A small cast box on a robot's base covers the battery that keeps the encoders' counts, and its joint must keep out dust and splashes to IP54. The box's rim has a recess of 156 × 76 mm, 1.6 mm deep, with 9 mm corners; inside it the 5 mm wall leaves a space of 146 × 66 mm. Two M5 screws, 178 mm apart, pull the rim down until metal meets metal. The seal between box and base has to survive being opened whenever the battery is changed, and may meet traces of oil. Three hundred are needed a year.

The metal stop fixes the final height at 1.6 mm, so only the free thickness is mine to choose. A 2 mm sheet is squeezed by 20%: enough to follow a milled face, and little enough for two screws to close. Nitrile rubber stands oil and springs back after each opening, where a bead of sealant would have to be scraped off and renewed.

The frame is 155 × 75 mm outside with 9 mm corners, half a millimetre inside the recess all round, so it drops in without buckling. The opening matches the box's 146 × 66 mm space, which leaves a 4.5 mm wide band on the wall. Rubber doesn't shrink in volume, and the band can bulge inward when it is pressed. I have it laser-cut from sheet, as a cutting die isn't worth making for 300.

The part in CadQuery (millimetres):

```python
"""Battery gasket."""

import cadquery as cq

BATTERY_BOX, BATTERY_WALL = (156, 76, 42), 5
BATTERY_GASKET_T = 2
size = [side - 1 for side in BATTERY_BOX[:2]]
thickness = BATTERY_GASKET_T
corner = 9
opening = [side - 2 * BATTERY_WALL for side in BATTERY_BOX[:2]]

result = (
    cq.Workplane("XY")
    .rect(*size)
    .extrude(thickness)
    .edges("|Z")
    .fillet(corner)
    .cut(cq.Workplane("XY").rect(*opening).extrude(thickness).edges("|Z").fillet(3))
)
```
